The gear end of our Roots vacuum pump needs a cover that is also its oil sump. It sees vacuum in service and must bear 16 bar inside. 300 a year.

It closes against a bearing plate, whose outer face is z = 0, with y up from the shafts' level. The plate is Ø360, with a Ø289.9 spigot 4 mm high, an O-ring in a groove from Ø300 to Ø310.8, and eight Ø11 holes on Ø332, the first 22.5° from x, with M10 threads behind.

Inside it must clear:
- two Ø124 gears at x = ±60, z = 61 to 93;
- a Ø150 disc on one of these axes, z = 99 to 101;
- shaft ends up to z = 111;
- an oil gutter, 30 wide, rising to y = 83 at z = 117.

The oil stands at y = -65. Staff must see the level, fill, and drain almost to the last drop. Standard plugs are G3/8; the sight glass has an M42 × 1.5 thread and a hexagon 55 over corners. The cover must come off although its seal sticks. Its end carries the pump's rating plate, 106 × 53, on four 2 mm rivets spaced 100 × 47.

A closed iron cup with thick and thin places is a sand casting. Ductile iron suits 16 bar, because it yields before it breaks. The outside drafts 1.5°.

The shell is 10 mm thick and about 140 mm in radius inside at the disc, which reaches 135. Its hoop stress is 1.6 × 142 / 10 = 23 MPa. The flat end is worse, so it has 14 mm: as a clamped disc, 0.75 × 1.6 × (139 / 14)² = 118 MPa. Pressure inside the O-ring pulls with 121 kN, or 15 kN on each of eight M10 screws. Their heads are sunk into the 20 mm flange.

A Ø290 register centres the cover on the spigot. Two M10 threads in the flange jack it off.

Top and bottom step back at z = 73. In the lower step's face the drain lies at y = -129, close to the sump's floor, with a boss inside for its thread. The filler sits on a pad on top. The sight glass is centred on the oil level in the end wall.

The part in CadQuery (millimetres):

```python
"""Gear cover."""

import math
import cadquery as cq

BREAK = 0.5
RIM_BREAK = 0.8
BLEND, SMALL_BLEND, CAST_EDGE = 6, 3, 2  # castings' inside corners and outside edges
LAP = 0.2  # a blend runs out this far under the face that it meets
G38 = 16.66  # ISO 228 G3/8
CLEAR = {4: 4.5, 5: 5.5, 6: 6.6, 8: 9, 10: 11, 12: 14.5, 16: 18}
SINK = {6: (11, 6.5), 8: (15, 9), 10: (18, 10.6)}  # counterbore and its depth
PLUG_FACE_D = 26
PORT_THREAD = 14
SPOT = 0.5  # depth of a spot face in a flat cast wall
RIM_D = 360
COVER_PCD = 332
REGISTER_D = 290
REGISTER_H = 4
COVER_T, COVER_R, COVER_DRAFT, COVER_EDGE = 20, 152, 1.5, 4
COVER_WALL, END_WALL, CORE_DRAFT = 10, 14, 2  # for 16 bar
GEAR_COVER_L, GEAR_STEP, GEAR_FLATS = 147, 73, (100, 105)
PAD_R, PAD_W, OIL_PORT_R = 157, 36, 154.5
GEAR_FILL_AT = 54
DRAIN_R, DRAIN_BOSS_D = 129, 32
OIL_LEVEL = -65  # from the shafts
GLASS_THREAD = 42
GLASS_FACE_D = 59
RATING_RIVETS = (100, 47)
RATING_UP = 23
RIVET_D = 2
RIVET_L = 4


def slope(degrees):
    return math.tan(math.radians(degrees))


def polar(r, degrees):
    return r * math.cos(math.radians(degrees)), r * math.sin(math.radians(degrees))


def outline(points):
    """A sketch through corners (u, v). A third item is the corner's radius."""
    sketch = cq.Sketch().polygon([p[:2] for p in (*points, points[0])])
    for u, v, radius in (p for p in points if len(p) == 3):
        sketch = sketch.vertices(cq.selectors.NearestToPointSelector((u, v, 0))).fillet(radius).reset()
    return sketch


def turn(*points):
    """Revolves a half section of (radius, z) about Z."""
    return cq.Workplane("XZ").placeSketch(outline(points)).revolve(360, (0, 0, 0), (0, 1, 0))


def cover_shell(length, step, flats, inset):
    """A drafted cup whose top and bottom are stepped back to flats; inset gives the room inside."""
    draft, start = slope(COVER_DRAFT), -1 if inset else COVER_T - 1
    r, end = COVER_R - inset, length - (END_WALL if inset else 0)
    shell = turn((0, start), (r + draft * (COVER_T - start), start), (r - draft * (end - COVER_T), end), (0, end))
    for side, flat in zip((1, -1), flats):
        y, z = flat - inset, step - inset
        notch = [(y, end), (y + draft * (end - z), z, 5 + inset), (RIM_D, z), (RIM_D, end)]
        sketch = outline([(side * p[0], *p[1:]) for p in notch])
        shell = shell.cut(cq.Workplane("YZ").placeSketch(sketch).extrude(RIM_D, both=True))
    # below the end face, the only straight edges are smooth ones
    return (
        shell.edges()
        .filter(lambda e: e.Center().z > start + 1 and (e.geomType() != "LINE" or e.Center().z > end - 1))
        .fillet(COVER_EDGE)
    )


def cover_flange():
    r, root = RIM_D / 2, COVER_R - LAP / 2
    return turn(
        (0, 0),
        (r - RIM_BREAK, 0),
        (r, RIM_BREAK),
        (r, COVER_T, 1.5),
        (root, COVER_T, COVER_EDGE),
        (root - LAP, COVER_T + BLEND),
        (0, COVER_T + BLEND),
    )


def oil_pad(at):
    """The raised pad of the filler. It runs back to the flange, and grows by the draft on its way."""
    lean = slope(COVER_DRAFT)
    run = at - COVER_T / 2
    x, y = polar(PAD_W / 2, 90 - COVER_DRAFT)
    return (
        cq.Workplane(cq.Plane((0, PAD_R, at), (0, -lean, 1), (0, 1, lean)))
        .moveTo(x, -y)
        .threePointArc((PAD_W / 2, 0), (x, y))
        .lineTo(-run, PAD_W / 2 + lean * run)
        .lineTo(-run, -PAD_W / 2 - lean * run)
        .close()
        .extrude(COVER_R - COVER_WALL - 4 - PAD_R)
        .faces(">Y")
        .edges()
        .fillet(CAST_EDGE)
    )


def blended_boss(d, height):
    """A drafted boss that hangs from a wall at z = 0."""
    root, blend = d / 2 + slope(CORE_DRAFT) * height, min(SMALL_BLEND, height - CAST_EDGE)
    return turn(
        (0, -height),
        (d / 2, -height, CAST_EDGE),
        (root, 0, blend),
        (root + blend + 1, 0),
        (root + blend + 1, 1),
        (0, 1),
    )


def gear_cover_casting():
    shape = GEAR_COVER_L, GEAR_STEP, GEAR_FLATS
    boss = blended_boss(DRAIN_BOSS_D, PORT_THREAD - COVER_WALL)
    room = cover_shell(*shape, COVER_WALL).cut(boss.translate((0, -DRAIN_R, GEAR_STEP - COVER_WALL)))
    # the pad's foot: on the flange and its blend, then up the shell and round the nose
    on_flange = cq.selectors.BoxSelector(
        (-PAD_W, COVER_R - 8, COVER_T - 1), (PAD_W, PAD_R + 2, COVER_T + BLEND)
    )
    on_shell = cq.selectors.BoxSelector(
        (-PAD_W, COVER_R - 8, COVER_T + BLEND), (PAD_W, COVER_R - 0.5, GEAR_STEP)
    )
    return (
        cover_shell(*shape, 0)
        .union(cover_flange())
        .union(oil_pad(GEAR_FILL_AT))
        .edges(on_flange + on_shell)
        .fillet(CAST_EDGE)
        .cut(room)
    )


# register
r = REGISTER_D / 2
cover = gear_cover_casting().cut(
    turn((0, 0), (r + BREAK, 0), (r, BREAK), (r, REGISTER_H + 1), (0, REGISTER_H + 1))
)

# screw holes, and threads for jacking the cover off
sink_d, sink_depth = SINK[10]
flange_top = cq.Workplane("XY", origin=(0, 0, COVER_T))
cover = (
    cover.copyWorkplane(flange_top)
    .polarArray(COVER_PCD / 2, 180 / 8, 360, 8)
    .cskHole(CLEAR[10], sink_d + 2 * BREAK, 90)
    .copyWorkplane(flange_top)
    .polarArray(COVER_PCD / 2, 180 / 8, 360, 8)
    .circle(sink_d / 2)
    .cutBlind(-sink_depth)
    .copyWorkplane(flange_top)
    .polarArray(COVER_PCD / 2, 0, 360, 2)
    .cskHole(10, 10 + 2 * BREAK, 90)
)

# ISO 228 G3/8 filler and drain ports with their spot faces
cover = (
    cover.copyWorkplane(cq.Workplane("ZX", origin=(0, OIL_PORT_R + 6, GEAR_FILL_AT)))
    .cboreHole(G38, PLUG_FACE_D, 6, 6 + PORT_THREAD + 3)
    .copyWorkplane(cq.Workplane("XY", origin=(0, -DRAIN_R, GEAR_STEP - SPOT + 6)))
    .cboreHole(G38, PLUG_FACE_D, 6, 6 + PORT_THREAD + 3)
)

# oil level glass
cover = cover.copyWorkplane(cq.Workplane("XY", origin=(0, OIL_LEVEL, GEAR_COVER_L))).cboreHole(
    GLASS_THREAD, GLASS_FACE_D, SPOT, SPOT + END_WALL
)

# rivet holes of the rating plate, ending in the drill's point
drill = turn((0, 0), (RIVET_D / 2, 0), (RIVET_D / 2, -RIVET_L), (0, -RIVET_L - 0.3 * RIVET_D)).val()
rivet_holes = (
    cq.Workplane("XY", origin=(0, RATING_UP, GEAR_COVER_L))
    .rarray(*RATING_RIVETS, 2, 2)
    .eachpoint(lambda loc: drill.moved(loc), True)
)

result = cover.cut(rivet_holes)
```
